Design the plug that closes the lower end of an aluminium bar on a gate's mesh. Take z = 0 at the bar's end, positive up into the bar.

The bar's outline (x, y): (0, -4.8), (11, -9), (29, -9), (29, 9), (15, 9), (15, 7.6), (27.6, 7.6), (27.6, 1.9), (1.4, 1.9), (1.4, 4.5), (0, 4.5). Corners are rounded 1.8 mm at x = 29 and 0.6 mm at x = 0.

Its hollow spans x = 6.2 to 27.6 and y = -7.6 to 0.5, with the corner cut off from (6.2, -5.7) to (11.3, -7.6). The +y wall, 1.4 mm thick, has a 5 mm hole at x = 11, z = 13.

Beside the hollow, a groove at x = 1.4 to 4.8, y = -3.5 to 0.5 holds the mesh's 3 mm bead, which ends at z = 2 and must not slide out.

The floor is 25 mm below. Expect knocks from shoes and wet mops. It goes on by hand, without tools or glue. 60,000 a year.

Knocks and a snap fit both call for a tough plastic, so the plug is moulded in PA6.

Its cap follows the bar's outline and is 3 mm thick. From x = 11 it thins in an arc to 0.8 mm at the hook's side. That leaves 22 mm to the floor.

The cap is filled in between the hook and the bar's back, from x = 16 to 27.6 and y = 1.9 to 7.6. Without this filling the cap's hook would be too weak for shoes and mops. It would hang free on a neck 1.4 mm wide and about 1 mm thick, and a sideways pull of only 2 N at its tip, 13.3 mm away, would give 2 × 13.3 / (1 × 1.4² / 6) ≈ 81 MPa, about the yield of dry PA6 and well over that of moist PA6. With it, only the hook's last 1 mm stands free, 2.8 mm thick, and the same pull gives 2 × 1 / (2.8 × 1.4² / 6) ≈ 2 MPa. That 1 mm keeps the filling clear of what the hook grips.

A hollow spigot, 6 mm long and 0.15 mm clear of the bar's walls, locates the plug. Next to it a 1.5 mm thick tab runs 15 mm up into the bar, and its barb catches in the 5 mm hole. The tab is cut free of the spigot and bends from the cap. It has to give about 0.75 mm over 11.4 mm, a strain of 1.5 × 1.5 × 0.75 / 11.4² ≈ 1.3 %, which PA6 takes. The barb's ledge needs one slide in the mould.

A 2.6 mm square stub, 1.9 mm long, enters the groove and stops just under the bead.

The part in FreeCAD (millimetres):

```python
"""Bottom plug: drawn as for the bar's top end, with its cap upward, and mirrored in the last line to the brief's z."""

import math

import FreeCAD as App
import Part
from FreeCAD import Vector

DRAFT, FINE = 1, 0.75  # degrees, on free faces and on fits
PLAY = 0.2
INSIDE_R = 0.6
SKIN = 1.4
BARB = 0.8
MESH_H = 800
MESH_T = 0.4
HEM = 3
ROD_W = 29
ROD_H = 804
ROD_FRONT = 9
ROD_CREASE = 11
ROD_CAP = 3
ROD_NOSE, ROD_BACK, ROD_HOOK, ROD_TIP = 4.8, 1.9, 9, 15
PLUG_H = 6
PLUG_PLAY = 0.15
CLIP_X = 11
CLIP_Z = 13
CLIP_W = 3.2
CLIP_T = 1.5
CLIP_Y, CLIP_LEDGE = ROD_BACK - SKIN - PLUG_PLAY, CLIP_Z - 1.6


def polygon_face(points):
    return Part.Face(Part.makePolygon(points + points[:1]))


def inset(points, d):
    """The corners of a convex, counterclockwise outline, with its sides moved in by d."""
    corners = []
    for i, p in enumerate(points):
        a = (p - points[i - 1]).normalize()
        b = (points[(i + 1) % len(points)] - p).normalize()
        corners.append(p + Vector(-a.y - b.y, a.x + b.x, 0) * (d / (1 + a.dot(b))))
    return corners


def drafted(points, z0, z1, draft):
    """A solid on a convex, counterclockwise outline at z0, narrowing toward z1."""
    narrow = inset(points, abs(z1 - z0) * math.tan(math.radians(draft)))
    base = [Vector(p.x, p.y, z0) for p in points]
    top = [Vector(p.x, p.y, z1) for p in narrow]
    faces = [polygon_face(base[::-1]), polygon_face(top)]
    for i in range(len(base)):
        faces.append(polygon_face([base[i - 1], base[i], top[i], top[i - 1]]))
    return Part.makeSolid(Part.makeShell(faces))


def rib(w, l, z0, z1, x, y):
    """A rib or pocket, w by l at z0 and narrowing toward z1."""
    corners = [Vector(x - w / 2, y - l / 2, 0), Vector(x + w / 2, y - l / 2, 0),
               Vector(x + w / 2, y + l / 2, 0), Vector(x - w / 2, y + l / 2, 0)]
    return drafted(corners, z0, z1, FINE)


def rod_outline(height):
    """An arrowhead with a J at its back; the mesh lies at y = 0 and leaves the bar at x = 0."""
    lip, heel = ROD_HOOK - SKIN, ROD_NOSE - 0.3
    points = [(0, -ROD_NOSE), (ROD_CREASE, -ROD_FRONT), (ROD_W, -ROD_FRONT), (ROD_W, ROD_HOOK), (ROD_TIP, ROD_HOOK), (ROD_TIP, lip),
              (ROD_W - SKIN, lip), (ROD_W - SKIN, ROD_BACK), (SKIN, ROD_BACK), (SKIN, heel), (0, heel)]
    body = polygon_face([Vector(x, y, 0) for x, y in points]).extrude(Vector(0, 0, height))
    for x, radius in ((ROD_W, 1.8), (0, INSIDE_R)):
        upright = [e for e in body.Edges
                   if all(abs(v.X - x) < 1e-6 for v in e.Vertexes) and e.BoundBox.ZLength > height / 2]
        body = body.makeFillet(radius, upright)
    return body


def rod_hollow(grow, z0, z1, draft):
    x, front, back = 2 * SKIN + HEM + 2 * PLAY, SKIN - ROD_FRONT, ROD_BACK - SKIN
    points = [(x, front + 1.9), (ROD_CREASE + 0.3, front), (ROD_W - SKIN, front), (ROD_W - SKIN, back), (x, back)]
    return drafted(inset([Vector(px, py, 0) for px, py in points], -grow), z0, z1, draft)


def make_top_plug():
    # the cap falls away toward the hook
    run, drop = ROD_W - ROD_CREASE, ROD_CAP - 0.8
    radius = (run ** 2 + drop ** 2) / (2 * drop)
    half = math.asin(run / radius) / 2
    y = -ROD_W
    crease, edge = Vector(ROD_CREASE, y, ROD_CAP), Vector(ROD_W, y, 0.8)
    middle = Vector(ROD_CREASE + radius * math.sin(half), y, ROD_CAP - radius * (1 - math.cos(half)))
    arc = Part.Arc(crease, middle, edge).toShape()
    rest = Part.makePolygon([edge, Vector(ROD_W, y, 2 * ROD_CAP), Vector(0, y, 2 * ROD_CAP), Vector(0, y, ROD_CAP), crease])
    fall = Part.Face(Part.Wire([arc] + rest.Edges)).extrude(Vector(0, 2 * ROD_W, 0))

    # a filling ties the hook to the back, and stops 1 mm short of the hook's tip; it runs into the cap on three sides
    x0, x1, y0, y1 = ROD_TIP + 1, ROD_W - SKIN / 2, ROD_BACK - SKIN / 2, ROD_HOOK - SKIN / 2
    filling = Part.makeBox(x1 - x0, y1 - y0, ROD_CAP, Vector(x0, y0, 0))
    plug = rod_outline(ROD_CAP).fuse(filling).cut(fall)

    # a hollow spigot, a tab that snaps into the rod's back, and a stub that keeps the mesh's bead in
    plug = plug.fuse(rod_hollow(-PLUG_PLAY, 0, -PLUG_H, FINE))
    plug = plug.cut(rod_hollow(-1.6, -PLUG_H, 0, DRAFT))
    plug = plug.cut(rib(CLIP_W + 3, 2 * CLIP_T + 1, -PLUG_H, 0, CLIP_X, CLIP_Y - 0.5))
    plug = plug.fuse(rib(CLIP_W + 0.5, CLIP_T, 0, -CLIP_Z - 2, CLIP_X, CLIP_Y - CLIP_T / 2))

    profile = [(-0.5, 0), (-0.5, -3.4), (-0.2, -3.4), (BARB + 0.1, -0.8), (BARB + 0.1, 0)]
    barb = polygon_face([Vector(CLIP_X - CLIP_W / 2, CLIP_Y + py, -CLIP_LEDGE + pz) for py, pz in profile])
    barb = barb.extrude(Vector(CLIP_W, 0, 0))

    side, depth = HEM - 2 * PLAY, (ROD_H - MESH_H) / 2 - 0.1
    stub = Part.makeBox(side, side, depth, Vector(SKIN + HEM / 2 - side / 2, -(MESH_T + HEM) / 2 - side / 2, -depth))
    return plug.multiFuse([barb, stub]).removeSplitter()


result = make_top_plug().mirror(Vector(0, 0, 0), Vector(0, 0, 1))
Part.show(result)
```
